A sheet-metal chute for rejected pins needs a support on the machine's deck. Datum: deck surface, door plane and the chute's centreline; x is sideways, y goes into the machine.

The chute's underside is 107 mm up at y = 0 and rises inward at 25 degrees. It is 170 mm wide and has two M6 studs pointing down, on its centreline, 120 and 280 mm up the slope. The deck has M6 threads at x = 130, y = 90 and 270. A frame rail fills y = 0 to 40 along the deck, and another post begins at y = 345.

The stand also holds an M8 barrel sensor. It looks across the chute, along x, at y = 53.4 and 162.8 mm up, from the side where the deck's threads are.

The chute weighs 1.7 kg, and pins of 0.7 kg drop 73 mm onto it. The hall is dusty. Quantity: 20 a year.

Deck threads on one side and studs under the middle suggest a Z: one upright web beside the chute, a foot folded outward and a sloping top folded inward. It is a single piece of 3 mm stainless 304, laser cut and bent twice, and needs no coating.

The web stands at x = 95, which leaves 10 mm to the chute's wall. Its top flange follows the 25 degree slope and reaches 23 mm past the studs. Chute and pin weigh 24 N; at 95 mm from the web that gives 24 x 95 / 330 = 7 MPa at rest, which leaves room for the shock of the drop.

The stud holes are 7 mm, which lets the chute be put on by hand.

A tab of the same web rises at the front with an 8.5 mm hole for the sensor. Sensor and chute are thus placed by one part. Web and foot begin at y = 43, just behind the frame rail, and end at 290.

The part in build123d (millimetres):

```python
"""Chute stand. An upright web on z = 0: x runs into the cell, y up from the deck."""

import math
from build123d import *

X, Y, Z = Vector(1, 0, 0), Vector(0, 1, 0), Vector(0, 0, 1)
ON_FACE = (Align.CENTER, Align.CENTER, Align.MIN)
CLEAR = {3: 3.4, 4: 4.5, 5: 5.5, 6: 6.6, 8: 9, 10: 11}
FOOT_H = 108
BASE_H = 750
BASE_TOP = FOOT_H + BASE_H
DECK_T = 12
DECK = BASE_TOP + DECK_T
CHUTE_X = 180
CHUTE_Z = 977
CHUTE_SLOPE = 25
CHUTE_STAND_X, CHUTE_STAND_Y, CHUTE_STAND_T, CHUTE_SCREW_X, CHUTE_SCREW_Y = 275, (90, 290), 3, 35, (90, 270)
CHUTE_STUD_Y = (120, 280)
CHUTE_EYE, CHUTE_TAB = (72, 28), (43, 64)  # a sensor on a tab of the stand sees each reject leave


def spot(origin, up=Z, along=None):
    """The place whose z axis points up and whose x axis points along."""
    return Plane(origin=origin, x_dir=along, z_dir=up).location


def middle(opening):
    return sum(opening) / 2


def height(opening):
    return opening[1] - opening[0]


def drilled(points, way, d, depth):
    with Locations(*[spot(p, way) for p in points]):
        Cylinder(d / 2, depth, align=ON_FACE, mode=Mode.SUBTRACT)


def folded(t, *runs):
    """Section of a strip that starts at the origin along x, lying on y = 0. Runs are (flat length, bend after it); bends have the inside radius t."""
    here, way, under, over = Vector(), X, [], []
    for flat, angle in runs:
        up = way.rotate(Axis.Z, 90)
        if flat:
            under.append(Edge.make_line(here, here + way * flat))
            over.append(Edge.make_line(here + up * t, here + up * t + way * flat))
            here += way * flat
        if angle:
            hub = here + up * (2 * t if angle > 0 else -t)
            for side, start in ((under, here), (over, here + up * t)):
                side.append(Edge.make_three_point_arc(*(hub + (start - hub).rotate(Axis.Z, a) for a in (0, angle / 2, angle))))
            here, way = hub + (here - hub).rotate(Axis.Z, angle), way.rotate(Axis.Z, angle)
    ends = [Edge.make_line((0, 0), (0, t)), Edge.make_line(here, here + way.rotate(Axis.Z, 90) * t)]
    return Face(Wire(under + over + ends))


def flange(centre, out, length, t, *runs):
    """A flange on the sheet's edge through centre, which faces out."""
    across = out.cross(Z)
    extrude(Plane(Vector(centre) - across * length / 2, out, across) * folded(t, *runs), length, dir=across)


STAND_EYE = Vector(CHUTE_EYE).rotate(Axis.Z, CHUTE_SLOPE) + (0, CHUTE_Z - DECK)

t, slope, foot = CHUTE_STAND_T, math.radians(CHUTE_SLOPE), (CHUTE_TAB[0], CHUTE_STAND_Y[1])
corners = [Vector(y, CHUTE_Z - DECK + y * math.tan(slope) - 2 * t / math.cos(slope)) for y in CHUTE_STAND_Y]
relief, tab = corners[0].Y - 2 * t, STAND_EYE.Y + 12
with BuildPart() as stand:
    with BuildSketch():
        Polygon((foot[0], 2 * t), (foot[1], 2 * t), *reversed(corners), (corners[0].X, relief), (CHUTE_TAB[1], relief), (CHUTE_TAB[1], tab), (CHUTE_TAB[0], tab), align=None)
    extrude(amount=t)
    flange((middle(foot), 2 * t), -Y, height(foot), t, (0, 90), (CHUTE_SCREW_X + 10, 0))
    flange((corners[0] + corners[1]) / 2, Y.rotate(Axis.Z, CHUTE_SLOPE), (corners[1] - corners[0]).length, t, (0, -90), (CHUTE_STAND_X - CHUTE_X + 20, 0))
    drilled([STAND_EYE], Z, 8.5, t)
    drilled([(y, 0, CHUTE_SCREW_X) for y in CHUTE_SCREW_Y], Y, CLEAR[6], t)
    studs = [(y * math.cos(slope), CHUTE_Z - DECK + y * math.sin(slope), CHUTE_X - CHUTE_STAND_X) for y in CHUTE_STUD_Y]
    drilled(studs, -Y.rotate(Axis.Z, CHUTE_SLOPE), 7, t)

result = stand.part
```
